This arm carries one rotor of a folding drone. Datum: hinge axis, arm's underside, x toward the rotor.

- Hinge: fixed 6.4 mm post, top at z 10.9; seat at z 2.9; thrust ring at z 11.1. A fixed rim of radius 14.5 reaches z 2.9; a skirt above it hangs to z 12.
- Folds 114° clockwise from above. Hull stops meet its flanks 7.4 mm off centre.
- A 6.4 mm square cam at 158° (z 3.3 to 9.7) presses inward with 12.5 N. Its 30° nose must hold the arm against both stops.
- Rotor axis x 81.6, motor axis 13.65 mm inboard. The drive's plate sits at z 22, with screws on radius 11.6 at 0 and ±95°. Its 24.4 mm wheel turns below.
- A cover closes the underside (z 0 to 1), screwed at x 27 and 54.1. It carries a landing foot, which meets the ground at z -18.5, about 12 mm outboard of the rotor axis. Two 0.9 mm leads run inside.
- Load: 1.3 N up, 0.02 N m about the rotor axis; on landing, the drone's 270 g on the foot.
- 100,000 a year.

The lift bends the root with 1.3 N x 82 mm = 0.11 N m, which is little for a 15 mm wide section. A landing on one foot asks more: the drone's weight alone makes 2.65 N x 94 mm = 0.25 N m. On the root's section modulus of about 46 mm³ that is 5.4 MPa, against some 40 MPa for ABS. A hard landing multiplies this, so drop tests must still show what the root bears. Twist matters more, because the arm must be open below for leads and gears. I mould a 1 mm channel in ABS and brace it with 2.1 mm root walls, a cross, a bulkhead and a diagonal. The braces stop at z 3.9, so the leads pass under them.

The root is a drum of 9 mm radius with a 2 mm deep journal, 0.12 mm clear of the post all round. Two notches on its outside lie 121° apart, 3.5° past each stop. The cam therefore rests on a ramp and keeps pushing the arm home. The notches cut deeper than the drum's wall, so a pad backs each one inside.

The top stays flat at z 11 under the skirt, and rises to a 13.5 mm ridge beyond it. At the rotor a drum of 15 mm radius encloses the wheel, and its pierced deck takes the drive.

Where the underside steps up over the rim, from z 1 to 3, the mould's halves shut on each other at an edge in each flank. On an upright edge they would rub and flash, so the step leans by 3°: radius 14.8 at z 3, and 14.9 at z 1. It clears the rim by 0.3 mm.

The part in CadQuery (millimetres):

```python
"""Rear arm right."""

import math
import cadquery as cq

WALL = 1.0
DRAFT = 0.8  # degrees, on walls, ribs and bosses; the journal bore and the deck's openings are straight
LEAN = math.tan(math.radians(DRAFT))
SHUT_OFF = 3  # degrees, on the step over the hinge's rim, where the mould's halves shut on each other
SHUT_LEAN = math.tan(math.radians(SHUT_OFF))
CORNER_R, ROOT_FILLET = 0.5, 0.3  # inside, where two walls meet, and at the root of a rib or boss
PILOT_R = 0.68
CLEAR_R = 0.95
BOSS_R = 1.9
REAR_HINGE = (58, 67)
REAR_ROTOR = (128, 109)
REAR_HALF = 7.4
REAR_CUP = 14.5
REAR_FOLD = -114
REAR_LENGTH = math.dist(REAR_HINGE, REAR_ROTOR)
REAR_SCOOP = (21, 13.5)
ARM_SIDE, ARM_RIDGE = 11, 13.5
ROOT_R, ROOT_Z, ROOT_ROOF_Z = 9, 3, 9
POST_R = 3.2
LEAD_IN = 0.4
REAR_DETENT = 158
CAM_RAMP = 30
PAST_STOP, NOTCH_APEX, NOTCH_FLOOR = 3.5, 7.65, 7.9  # each notch lies so many degrees past its stop: the cam stays on the ramp, and presses the arm home
BRACE_Z, BRACE_PITCH, CROSS_HALF, ROOT_WALL = 3.9, 13, 6, 2.1
DRUM_R, TOWER_R, LOBE_R, LOBE_X = 15, 9.2, 8.5, -26
POD_SEAM_Z = 22
POD_BLEND = 2.5
POD_SCREW_R, POD_SCREW_ANGLES = 11.6, (0, 95, -95)
VENT_R, VENT_AT_R, VENT_ANGLES = 1.7, 11.6, (130, -130)
COVER_SCREW_OUT, COVER_WELL_Z, LOBE_SCREW_X, LOBE_WELL_Z = 12.5, 3.2, -27.5, 14  # the first from the hinge's cup
MODULE = 0.3
PINION_TEETH = 11
GEAR_TEETH = 80
CENTRES = MODULE * (PINION_TEETH + GEAR_TEETH) / 2
MOTOR_D = 10


def polar(radius, angle):
    return (radius * math.cos(math.radians(angle)), radius * math.sin(math.radians(angle)))


def corners(points, inset):
    """The corners of an anticlockwise outline moved in by inset."""
    flat = [cq.Vector(x, y, 0) for x, y in points]
    places = []
    for before, here, after in zip([flat[-1], *flat], flat, [*flat[1:], flat[0]]):
        way_in, way_out = (here - before).normalized(), (after - here).normalized()
        reach = inset / (1 + way_in.dot(way_out))
        places.append((here.x - (way_in.y + way_out.y) * reach, here.y + (way_in.x + way_out.x) * reach))
    return places


def block(points, root, tip, lean=LEAN):
    """A drafted prism that has its outline at height root, and narrows toward tip."""
    levels = (root, 0), (tip, abs(tip - root) * lean)
    wires = [
        cq.Wire.makePolygon([cq.Vector(x, y, z) for x, y in corners(points, inset)], close=True)
        for z, inset in levels
    ]
    return cq.Solid.makeLoft(wires, True)


def slab(x0, x1, y0, y1, z0, z1):
    return cq.Solid.makeBox(x1 - x0, y1 - y0, z1 - z0, cq.Vector(x0, y0, z0))


def rib(x0, x1, y0, y1, root, tip):
    """A drafted rib that has these sizes at its tip."""
    return block([(x0, y0), (x1, y0), (x1, y1), (x0, y1)], tip, root, -LEAN)


def cone(radius, root, tip, at=(0, 0), lean=LEAN):
    """A drafted round that has its radius at height root, and narrows toward tip."""
    (z0, r0), (z1, r1) = sorted([(root, radius), (tip, radius - abs(tip - root) * lean)])
    return cq.Solid.makeCone(r0, r1, z1 - z0, cq.Vector(at[0], at[1], z0))


def post(radius, root, tip, at=(0, 0)):
    """A drafted round that has its radius at the tip."""
    return cone(radius, tip, root, at, -LEAN)


def pin(radius, z0, z1):
    return cq.Solid.makeCylinder(radius, z1 - z0, cq.Vector(0, 0, z0))


def pilot(mouth, floor, at):
    """A screw's pilot hole with its lead-in."""
    lead_in = cone(PILOT_R + 0.25, mouth, mouth + math.copysign(0.4, floor - mouth), at, 0.75)
    return cone(PILOT_R, mouth, floor, at, 0.01).fuse(lead_in)


def creases(solid):
    """A solid's sharp outside edges."""
    sharp = []
    for edge in solid.Edges():
        faces = edge.ancestors(solid, "Face").Faces()
        if len(faces) != 2:
            continue
        middle = edge.positionAt(0.5)
        one, other = [face.normalAt(middle) for face in faces]
        # Just off an outside edge, a step out of one face and in behind the other leaves the solid
        if one.getAngle(other) > math.radians(33) and not solid.isInside(middle + (one - other) * 0.01):
            sharp.append(edge)
    return sharp


def rounded(room, open_z):
    """A room with its corners rounded, but for the rim at the level where it is open."""
    return room.fillet(CORNER_R, [edge for edge in creases(room) if abs(edge.Center().z - open_z) > 0.01])


def blended(body):
    """Rounds the two upright creases between a pod's drum and its tower."""
    x = (TOWER_R ** 2 - DRUM_R ** 2 - CENTRES ** 2) / (2 * CENTRES)
    upright = [
        edge for edge in body.Edges()
        if abs(edge.Center().x - x) < 0.6
        and abs(edge.Center().y) > TOWER_R - 1.5
        and abs(edge.tangentAt(0.5).z) > 0.95
    ]
    return body.fillet(POD_BLEND, upright)


def lobe_outline(z, inset):
    radius, end = LOBE_R - inset, -8 - inset
    return (
        cq.Workplane("XY", origin=(0, 0, z))
        .moveTo(end, -radius)
        .lineTo(end, radius)
        .lineTo(LOBE_X, radius)
        .tangentArcPoint((-radius, -radius))
        .tangentArcPoint((radius, -radius))
        .close()
        .val()
    )


def pod_sleeve(root, tip, inset=0):
    """Drum, motor tower and lobe, with the rotor's axis at the origin; with an inset, the room in them."""
    lobe = cq.Solid.makeLoft([lobe_outline(root, inset), lobe_outline(tip, inset + abs(tip - root) * LEAN)], True)
    solids = cone(DRUM_R - inset, root, tip), cone(TOWER_R - inset, root, tip, (-CENTRES, 0)), lobe
    drum, *others = [rounded(solid, root) if inset else solid for solid in solids]
    body = drum.fuse(*others).clean()
    return body if inset else blended(body)


def beam(inset=0):
    """The arm's channel: flat on top at the root, then a slanted facet up to the ridge."""
    half = REAR_HALF
    side = half - (ARM_SIDE - WALL) * LEAN
    section = [(-half, WALL - 2 * inset), (half, WALL - 2 * inset), (side, ARM_SIDE), (0, ARM_RIDGE), (-side, ARM_SIDE)]
    bar = cq.Workplane("YZ").polyline(corners(section, inset)).close().extrude(REAR_LENGTH + LOBE_X)
    start = cq.Vector(REAR_SCOOP[0], -half, ARM_SIDE - inset)
    end = cq.Vector(REAR_SCOOP[1], half, ARM_SIDE - inset)
    across = (end - start).normalized()
    facet = cq.Plane(start - across * 20, cq.Vector(across.y, -across.x, 0), across * -1)
    scoop = (
        cq.Workplane(facet)
        .polyline([(-60, 0), (0.4 * inset, 0), (6 + 0.4 * inset, 4), (-60, 4)])
        .close()
        .extrude(-80)
    )
    return bar.cut(scoop).val()


def detent_notch():
    """A notch down the outside of the root, on +x, and the pad that backs it inside. Its ramp lies flat on the cam's nose at the stop."""
    slope = math.tan(math.radians(CAM_RAMP - PAST_STOP))
    floor, mouth = (NOTCH_FLOOR - NOTCH_APEX) / slope, (ROOT_R + 0.2 - NOTCH_APEX) / slope
    notch = block([(NOTCH_FLOOR, floor), (NOTCH_FLOOR, -floor), (ROOT_R + 0.2, -mouth), (ROOT_R + 0.2, mouth)], ROOT_Z, ARM_SIDE, -LEAN)
    pad = block([(NOTCH_FLOOR - WALL, 1), (NOTCH_FLOOR - WALL, -1), (ROOT_R, -5), (ROOT_R, 5)], ROOT_Z, ROOT_ROOF_Z + WALL / 2, -LEAN)
    return notch, pad.intersect(pin(ROOT_R - WALL / 2, 0, ARM_SIDE))


def notch_angles(fold, detent):
    """Where an arm's notches lie, for open and for folded."""
    past = math.copysign(PAST_STOP, fold)
    return detent + past, detent - fold - past


def brace(start, end, root, tip):
    """A drafted rib between two places in plan."""
    angle = math.degrees(math.atan2(end[1] - start[1], end[0] - start[0]))
    place = cq.Location((start[0], start[1], 0), (0, 0, 1), angle)
    return rib(0, math.dist(start, end), -WALL / 2, WALL / 2, root, tip).moved(place)


def arm_braces():
    """Thick walls and a cross at the root, a bulkhead, and a zigzag to the pod: they keep the open channel from twisting."""
    half = REAR_HALF
    top, end = ARM_RIDGE + 1, REAR_LENGTH + LOBE_X - LOBE_R - 3
    bulkhead = REAR_CUP + COVER_SCREW_OUT + CROSS_HALF
    bays = round((end - bulkhead) / BRACE_PITCH)
    zigzag = [(bulkhead + WALL / 2 + (end - bulkhead) * k / bays, (half - WALL / 2) * (-1) ** k) for k in range(bays + 1)]
    cross = [((bulkhead - 2 * CROSS_HALF - WALL / 2, y), (bulkhead + WALL / 2, -y)) for y in (half - WALL, WALL - half)]
    runs = [*zip(zigzag, zigzag[1:]), *cross]
    walls = [rib(ROOT_R - 2.4, bulkhead + WALL / 2, y, y + ROOT_WALL, top, BRACE_Z) for y in (half - ROOT_WALL, -half)]
    return [*walls, rib(bulkhead, bulkhead + WALL, -half, half, top, BRACE_Z), *[brace(a, b, top, BRACE_Z) for a, b in runs]]


def arm():
    length, half = REAR_LENGTH, REAR_HALF
    at_pod = cq.Location((length, 0, 0))
    screw_at = (REAR_CUP + COVER_SCREW_OUT, 0)
    lobe_screw_at = (length + LOBE_SCREW_X, 0)

    # All that the core forms under the arm: the channel, the root's drum and the pod
    channel = beam(WALL).cut(slab(-1, ROOT_R - 0.6, -10, 10, ROOT_ROOF_Z, 20)).clean()
    drum = rounded(cone(ROOT_R - WALL, 0, ROOT_ROOF_Z), 0)
    pod = pod_sleeve(0, POD_SEAM_Z - WALL, WALL - WALL * LEAN).moved(at_pod)
    boss = post(BOSS_R, ARM_RIDGE + 1, COVER_WELL_Z, screw_at)
    pockets = (
        channel.intersect(slab(0, length, -half, half, BRACE_Z, ARM_RIDGE))
        .clean()
        .cut(boss, *arm_braces())
        .clean()
    )

    part = (
        cq.Workplane(obj=beam())
        .union(cone(ROOT_R, WALL, ARM_SIDE))
        .union(pod_sleeve(WALL, POD_SEAM_Z).moved(at_pod))
    )
    # The channel: one way for the leads, and above it a rounded pocket between each two braces
    part = part.cut(channel.intersect(slab(-1, length, -half, half, -1, BRACE_Z))).cut(drum).cut(pod)
    for pocket in pockets.Solids():
        part = part.cut(rounded(pocket, BRACE_Z))
    # The step over the hinge's rim leans for the mould's shut-off
    part = part.cut(cone(REAR_CUP + 0.3, ROOT_Z, 0, lean=-SHUT_LEAN))
    # Journal bore, and the detent's notches for open and folded
    part = part.cut(pin(POST_R + 0.12, ROOT_ROOF_Z, ARM_SIDE))
    part = part.cut(cone(POST_R + 0.45, ROOT_ROOF_Z, ROOT_ROOF_Z + LEAD_IN, lean=1))
    notch, pad = detent_notch()
    for angle in notch_angles(REAR_FOLD, REAR_DETENT):
        turn = cq.Location((0, 0, 0), (0, 0, 1), angle)
        part = part.union(pad.moved(turn)).cut(notch.moved(turn))
    # Bosses for the channel cover
    part = part.union(post(BOSS_R, BRACE_Z, COVER_WELL_Z, screw_at))
    part = part.cut(pilot(COVER_WELL_Z, ARM_SIDE - WALL, screw_at))
    deck_z = POD_SEAM_Z - WALL
    plate = slab(lobe_screw_at[0] - 3, lobe_screw_at[0] + 3, -3, 3, deck_z, POD_SEAM_Z)
    lobe_boss = (
        cq.Workplane(obj=plate)
        .union(post(BOSS_R, deck_z + WALL / 2, LOBE_WELL_Z, lobe_screw_at))
        .edges("%CIRCLE")
        .edges(">Z")
        .fillet(ROOT_FILLET)
        .cut(plate)
    )
    part = (
        part.union(lobe_boss)
        .cut(pilot(LOBE_WELL_Z, POD_SEAM_Z, lobe_screw_at))
        .cut(cone(1.3, POD_SEAM_Z, POD_SEAM_Z - 0.7, lobe_screw_at, 1))
    )
    # The deck's openings for the motor mount, its screws, the leads and the cooling air
    deck = cq.Workplane("XY", origin=(length, 0, POD_SEAM_Z))
    depth = WALL + CORNER_R
    vents = [polar(VENT_AT_R, angle) for angle in VENT_ANGLES]
    screws = [polar(POD_SCREW_R, angle) for angle in POD_SCREW_ANGLES]
    return (
        part.cut(deck.circle(8.7).extrude(-depth))
        .cut(deck.pushPoints([(-CENTRES, 0)]).circle(MOTOR_D / 2 + 2.2).extrude(-depth))
        .cut(deck.pushPoints([(-CENTRES - 4.4, 0)]).rect(8.8, 3.6).extrude(-depth))
        .cut(deck.pushPoints(vents).circle(VENT_R).extrude(-depth))
        .cut(deck.pushPoints(screws).circle(CLEAR_R).extrude(-depth))
    )


result = arm()
```
